Parents change a toy robot's batteries through its floor, without tools, and this part closes the opening under 140 g of cells, also when the robot is dropped. With x across from the robot's middle and z up from the ground, the floor lies between z 10.5 and 12.5 mm, and its opening runs from x −32 to 36.3 mm, 61 mm wide, with a notch 15.6 mm wide on to x −39.2 mm. Two cradles, 2.8 mm wide and 3.2 mm long, start 30.2 mm either side of the middle at x 34.5, z 10 mm, and stay open from above until the battery box covers them; the box's wall stands at x −28.9 mm, with free space beyond it up to z 45 mm. It should swing right over, and 100,000 are needed a year.

A loose lid gets lost, so the door stays on its hinge. It is one ABS moulding: a plate 66.2 by 60.4 by 1.8 mm, with 2.6 mm pins that drop into the cradles from above.

The latch is part of it. A hairpin 14 mm wide and 1.8 mm thick rises beside the battery box to z 30 mm and comes down again through the notch, ending in a thumb tab. Its square catch hooks 1.2 mm over the floor's upper face. If the free leg alone bent by that much over its 15.5 mm, the strain would be 1.5 × 1.8 × 1.2 / 15.5² = 1.3%, which ABS stands; the other leg shares it. I expect about 5 N on the tab to free it, to be tested.

Slots on each side of the latch let its root give a little. The plate also has an 18.5 mm round hole. The mould parts through the hinge pins and needs no slide.

CAD program (CadQuery, mm):

```python
"""Battery door."""

import math
import cadquery as cq

WALL = 2  # body and chassis
FLOOR_Z = 10.5
FLOOR_TOP = FLOOR_Z + WALL
DOOR_X0, DOOR_HALF, DOOR_T, DOOR_HOLE = -31.7, 30.2, 1.8, (2.5, 18.5)
HINGE_X, HINGE_Z, HINGE_PIN_D, HINGE_PIN_L = 34.5, 10, 2.6, 3
LATCH_HALF, LATCH_X, LATCH_TOP, LATCH_T, LATCH_NIB = 7, -39, 30, 1.8, 1.2  # about 5 N on the tab free it
LATCH_NIB_Z = FLOOR_TOP
LATCH_RAMP = 4.5
SIDES = 1, -1


def tan(degrees):
    return math.tan(math.radians(degrees))


def hinge_pin(d, length):
    r, c = d / 2, 0.3
    profile = [(-length / 2, 0), (-length / 2, r - c), (c - length / 2, r), (length / 2 - c, r), (length / 2, r - c), (length / 2, 0)]
    return (
        cq.Workplane("YZ", origin=(HINGE_X, 0, HINGE_Z))
        .polyline(profile)
        .close()
        .revolve(360, (0, 0), (1, 0))
    )


def ridge(x):
    w, h, height = 1.2, 2 * LATCH_HALF - 1, 0.6
    less = 2 * height * tan(20)
    return (
        cq.Workplane("XY", origin=(x, 0, FLOOR_Z))
        .rect(w, h)
        .workplane(offset=-height)
        .rect(w - less, h - less)
        .loft(ruled=True)
    )


def latch_profile():
    """A hairpin spring that rises from the door's edge; its free leg carries the catch."""
    x0, x1, t, top = DOOR_X0, LATCH_X, LATCH_T, LATCH_TOP
    crest, catch = x0 - 1.8, LATCH_NIB_Z
    outside = [(x0 + t + 0.2, FLOOR_Z), (x0 + t + 0.2, FLOOR_TOP), (crest + 0.7 + t, top), (crest - 0.7 - t, top), (x1 + 0.3, catch + LATCH_RAMP), (x1 - 0.2 - LATCH_NIB, catch + 0.8), (x1 - 0.2 - LATCH_NIB, catch), (x1, catch), (x1 + 0.1, FLOOR_Z - 2)]
    return [*outside, (x1 + t, FLOOR_Z - 2), (x1 + t + 0.3, catch + LATCH_RAMP), (crest - 0.7, top - t - 0.1), (crest + 0.7, top - t - 0.1), (x0, FLOOR_TOP), (x0, FLOOR_Z)]


def across_latch(profile):
    """A profile drawn across the latch, whose sides have draft from the catch."""
    rows = (FLOOR_Z - 5, 0.15), (LATCH_NIB_Z, 0), (LATCH_TOP, 0.2)
    right = [(LATCH_HALF - less, z) for z, less in rows]
    left = [(-y, z) for y, z in reversed(right)]
    sides = cq.Workplane("YZ", origin=(DOOR_X0 - 15, 0, 0)).polyline(right + left).close().extrude(30)
    return (
        cq.Workplane("XZ", origin=(0, 20, 0))
        .polyline(profile)
        .close()
        .extrude(40)
        .edges("|Y and >Z")
        .fillet(1.4)
        .intersect(sides)
    )


door = (
    cq.Workplane("XY", origin=(0, 0, FLOOR_Z))
    .moveTo((DOOR_X0 + HINGE_X) / 2, 0)
    .rect(HINGE_X - DOOR_X0, 2 * DOOR_HALF)
    .extrude(DOOR_T)
    .pushPoints([(DOOR_HOLE[0], 0)])
    .circle(DOOR_HOLE[1] / 2)
    .cutBlind(DOOR_T)
    # slots beside the hinge and the thumb pad
    .pushPoints([(HINGE_X - 3.6, side * DOOR_HALF) for side in SIDES])
    .slot2D(32, 1.6, 90)
    .cutBlind(DOOR_T)
    .pushPoints([(DOOR_X0, side * (LATCH_HALF + 0.9)) for side in SIDES])
    .slot2D(24, 1.6)
    .cutBlind(DOOR_T)
)

door = door.union(hinge_pin(HINGE_PIN_D, 2 * (DOOR_HALF + HINGE_PIN_L)))
web = HINGE_PIN_D / 2 + 0.1
door = door.union(
    cq.Workplane("XY", origin=(HINGE_X - web / 2, 0, HINGE_Z))
    .rect(web, 2 * DOOR_HALF)
    .extrude(FLOOR_Z - HINGE_Z)
)
for k in range(4):
    door = door.union(ridge(DOOR_X0 + 3.5 + 2.5 * k))
door = door.union(across_latch(latch_profile()))

result = door
```
